- Closes the box of a sensor board on a robot, and holds the board's six plug sockets.
- Datum: the box's centre.
- Box: aluminium, 200 x 136 mm outside, M4 threads on 188 x 124. A foam frame 3 mm thick lies in a rebate 2 deep.
- Sockets: six necks with a thread M16 x 1.5, 10 long, at x = −42, 0 and 42, y = ±38. A 20 mm flange with its own seal comes up against the lid from below, and a nut 2.8 high goes on top.
- The plugs' cable screens must be earthed to the box through the lid.
- Plugs are pulled and twisted by hand. IP65, 0 to 55 °C.
- Needed: 400 a year.

Earthing the screens rules out plastic and any paint. I take plain 5052 aluminium, which resists damp without a coating, so each socket's nut clamps onto bare metal and the lid's screws lead on to the box.

The lid is a flat laser-cut plate as large as the box. A tray shape with folded edges would need a brake and seal no better, since the foam sits inside the screws.

At 3.04 mm it is stiff enough to press the foam from 3 mm down to 2 between screws 188 apart, and to take the twist of a plug. With the nut it uses 5.8 of the neck's 10 mm, so the nut has thread over its whole height.

The six holes are 16.4 mm. The sockets are soldered to the board first, so all six necks must enter at once, and 0.2 mm all round takes up their errors. The flanges still cover the gap and seal it. Tumbling removes the burrs that would cut the seals.

The part in OpenSCAD (millimetres):

```openscad
// Resolver box lid.

$fn = 96;

clearance_m4 = 4.5;
box = [200, 136];
lid_sheet = 3.04;
lid_screws = [188, 124];
m12_neck = 16;
board_sockets = [for (y = [38, -38], x = [42, 0, -42]) [x, y]];

corner_r = 2;
socket_gap = 0.2;  // radial

module grid(w, h) {
    for (x = [-w / 2, w / 2], y = [-h / 2, h / 2])
        translate([x, y]) children();
}

linear_extrude(lid_sheet)
    difference() {
        offset(r = corner_r)
            square([box[0] - 2 * corner_r, box[1] - 2 * corner_r], center = true);
        grid(lid_screws[0], lid_screws[1])
            circle(d = clearance_m4);
        for (p = board_sockets)
            translate(p) circle(r = m12_neck / 2 + socket_gap);
    }
```
